The right outer ear of a measuring manikin: earphones and handsets press on it, and it is pulled off by hand whenever the microphone behind it is calibrated. We need 120 a year.

Datum: the outer face of its pocket, where the canal's axis crosses it. The pocket is 42.7 x 57.7 with corners of 14.85, 9 deep, centred 6 behind and 1 above the datum. A groove round its wall, 6 below the face, is 0.85 deep. The pocket's face looks 8 degrees downward; the canal axis is level. A steel canal tube, 10 mm outside, ends 5 mm below the face and must be gripped airtight.

Visible sizes follow IEC 60318-7: about 65 long, 37 broad, standing out 20, with a bowl of 24 x 23 x 13. It should yield like a human ear.

Yielding like an ear calls for very soft silicone, about Shore OO 35. It comes as a two-part liquid and is cast in a closed mould; the stock for pressing isn't made so soft. Softness also solves the shape: the small folds before and below the canal overhang the bowl, and the piece simply stretches off the core.

Below the ear is a block of 43 x 58, which is 0.15 mm larger than the pocket on every side, so it seals by its own squeeze. A bead of 0.7 mm at 6 mm depth snaps into the groove. The ear needs no screw or glue and comes out with a pull.

The bore for the canal tube is 9.7 mm, a 0.3 mm grip, and it runs at 8 degrees to the block so that it lies level once fitted. The flap is 5 mm thick and leans out by 20 degrees on a stem that flares from the block. Rim, inner fold and furrows follow the main sizes; their contours are mine, not the standard's.

The model, in build123d:

```python
"""Right ear, the mirror image of the left one that is built first. The origin is the datum; x is forward, y up, z outward, square to the pocket's face."""

import math
from build123d import *

ENTRANCE_X = 65.5
CANAL_SEAT_D = 9.7
EAR_FACE_X, EAR_TILT = 70.5, 8
EAR_BLOCK, EAR_BLOCK_AT, EAR_BLOCK_R, EAR_BLOCK_T = (43, 58), (6, 1), 15, 9
EAR_BEAD = 0.7
EAR_BEAD_Z = -6
PINNA = ((13, 33), (22, 31), (27.5, 24), (29.5, 12), (27.5, -2), (21, -16), (10, -27), (0, -31), (-6.5, -24), (-8, -8), (-7.5, 8), (-4, 22), (3.5, 30))
PINNA_RISE, PINNA_ANGLE, PINNA_T, PINNA_MIDDLE = 5, 20, 5, (10, 2)
PINNA_ROOT = ((0.84, 0.76), (-8, 0))  # the outline, shrunk toward that point
CONCHA = ((-4.5, 0), (-3.5, 7), (0.5, 12), (7, 13.5), (14, 10), (18, 1), (15.5, -6.5), (9, -10), (2.5, -10.5), (-2, -12), (-4.5, -7))  # cymba, cavum and the notch above the lobe
CONCHA_ROWS = ((0, 0.66), (1.5, 0.79), (5, 0.92), (10, 0.98), (16, 1.01), (24, 1.04))  # height above the canal's mouth, share of that outline
CRUS = ((-3, 10.5, -9), (17, 3.4, 11), -24)  # middle, half sizes, turn: the root of the helix parts cymba and cavum
EAR_GROOVES = (  # path, radius, depth: scapha and triangular fossa
    (((2, 21.5), (8, 26.2), (15, 27), (20.8, 23.8), (23.6, 16), (23.8, 6), (21.5, -4), (16.5, -12.5)), 2.3, 1.8),
    (((1, 18), (8, 20.5), (16, 20)), 3, 1.8))
HELIX = ((-4.5, 6, 0.5, 1.2), (-4.2, 13, 2, 2.1), (-2, 22, 2.4, 2.2), (4, 28.5, 2.4, 2.2), (13, 30.8, 2.4, 2.2), (21, 28.6, 2.3, 2.2),
         (25.7, 22, 2.2, 2.2), (27.4, 11.5, 2.1, 2.1), (25.3, -1.5, 2, 2), (19.5, -14, 1.4, 1.7), (11, -22.5, 0.6, 1))  # back, up, height above the flap's middle, radius
ANTIHELIX = ((1, 15.5, 0.6, 1.2), (8, 15.7, 1.8, 1.8), (15.4, 12, 2, 2.2), (20, 3, 2, 2.3), (18, -6.8, 1.8, 2.2), (10, -12.5, 0.8, 1.4))
TRAGUS = ((-5.7, -6, 0.6, 0.9), (-5, -3.5, 1.3, 2.1), (-4.5, -1, 1.5, 2.6), (-5, 1.5, 1.3, 2.1), (-5.6, 4, 0.6, 0.9))  # it overhangs the bowl, as does the next
ANTITRAGUS = ((1.5, -13.2, 0.6, 0.9), (4, -11.7, 1.3, 2), (6.5, -10.9, 1.4, 2.5), (9, -10.7, 1.3, 2), (12, -11, 0.6, 0.9))


def sin(degrees):
    return math.sin(math.radians(degrees))


def cos(degrees):
    return math.cos(math.radians(degrees))


EAR = Plane((EAR_FACE_X, 0, 0), x_dir=(0, 1, 0), z_dir=(cos(EAR_TILT), 0, -sin(EAR_TILT)))
PINNA_PLANE = Plane((0, 0, PINNA_RISE), x_dir=(cos(PINNA_ANGLE), 0, sin(PINNA_ANGLE)), z_dir=(-sin(PINNA_ANGLE), 0, cos(PINNA_ANGLE)))


def loop(points):
    """A smooth closed curve through the points."""
    return Wire([Edge.make_spline(points, periodic=True, parameters=[k / len(points) for k in range(len(points) + 1)])])


def ear_block_outline(grow=0):
    with BuildSketch(mode=Mode.PRIVATE) as outline:
        with Locations(EAR_BLOCK_AT):
            RectangleRounded(EAR_BLOCK[0] + 2 * grow, EAR_BLOCK[1] + 2 * grow, EAR_BLOCK_R + grow)
    return outline.sketch


def ear_block(grow, bead):
    """The soft ear's block with its bead; grow widens it on every side."""
    with BuildPart() as block:
        extrude(ear_block_outline(grow), amount=-EAR_BLOCK_T)
        extrude(Plane.XY.offset(EAR_BEAD_Z) * ear_block_outline(grow + bead), amount=2 * bead, taper=35, both=True)
    return block.part


def pinna_outline(plane, share, about):
    return plane * loop([(about[0] + (u - about[0]) * share[0], about[1] + (v - about[1]) * share[1]) for u, v in PINNA])


def ear_groove(points, radius, depth):
    """A rounded furrow in the ear's face, which runs out at both ends."""
    path = PINNA_PLANE.offset(PINNA_T / 2 + radius - depth) * Edge.make_spline(points)
    stations = [Plane(path @ t, x_dir=PINNA_PLANE.z_dir, z_dir=path % t) * Pos((depth + 0.3) * (2 * t - 1) ** 4, 0) for t in (k / 12 for k in range(13))]
    return Solid.make_loft([station * Wire.make_circle(radius) for station in stations])


def ear_ridge(rows):
    """A fold of the ear: a round bead that swells and thins along its path."""
    points = [PINNA_PLANE.from_local_coords(row[:3]) for row in rows]
    path = Edge.make_spline(points)
    stations = [Plane(p, x_dir=PINNA_PLANE.z_dir.cross(way), z_dir=way) for p in points for way in [path.tangent_at(p)]]
    return Solid.make_loft([station * Wire.make_circle(row[3]) for station, row in zip(stations, rows)])


def crus():
    middle, halves, turn = CRUS
    with BuildPart() as ridge:
        Sphere(1, rotation=(0, 0, 180))
        scale(by=halves)
    return PINNA_PLANE.location * Pos(middle) * Rot(0, 0, turn) * ridge.part


def pinna():
    """The flap with its rounded rim, on a stem that flares out of the block."""
    rim = [(PINNA_T / 2 * sin(a) / sin(80), 1 - cos(a)) for a in (-80, -48, -16, 16, 48, 80)]
    flap = Solid.make_loft([pinna_outline(PINNA_PLANE.offset(z), (1 - 0.14 * k, 1 - 0.09 * k), PINNA_MIDDLE) for z, k in rim])
    stem = Solid.make_loft([pinna_outline(Plane.XY.offset(-1), *PINNA_ROOT), pinna_outline(PINNA_PLANE, (0.94, 0.95), PINNA_MIDDLE)], ruled=True)
    return flap + stem


CANAL_MOUTH = EAR.to_local_coords(Vector(ENTRANCE_X, 0, 0))


def canal_seat():
    """The bore that grips the canal extension."""
    return Solid.make_cylinder(CANAL_SEAT_D / 2, 14, Plane(CANAL_MOUTH, z_dir=(0, -sin(EAR_TILT), -cos(EAR_TILT))).offset(-2.5))


def concha():
    front = CONCHA[0][0]
    bowl = Solid.make_loft([loop([(front + (u - front) * share, v * share, CANAL_MOUTH.Z + z) for u, v in CONCHA]) for z, share in CONCHA_ROWS])
    return bowl - crus()


def ear_body():
    with BuildPart() as body:
        add(ear_block(0, EAR_BEAD))
        chamfer(body.edges().group_by(Axis.Z)[0], 0.8)
        add(pinna())
    return body.part


def make_left_ear():
    """Soft outer ear on its block, in silicone of Shore OO 35; x is backward, y up, z outward."""
    with BuildPart() as ear:
        add(ear_body())
        for groove in EAR_GROOVES:
            add(ear_groove(*groove), mode=Mode.SUBTRACT)
        add(ear_ridge(ANTIHELIX))
        for hollow in (concha(), canal_seat()):
            add(hollow, mode=Mode.SUBTRACT)
        for fold in (HELIX, TRAGUS, ANTITRAGUS):
            add(ear_ridge(fold))
    return ear.part


with BuildPart() as ear:
    add(mirror(make_left_ear(), about=Plane.YZ, mode=Mode.PRIVATE))

result = ear.part
```
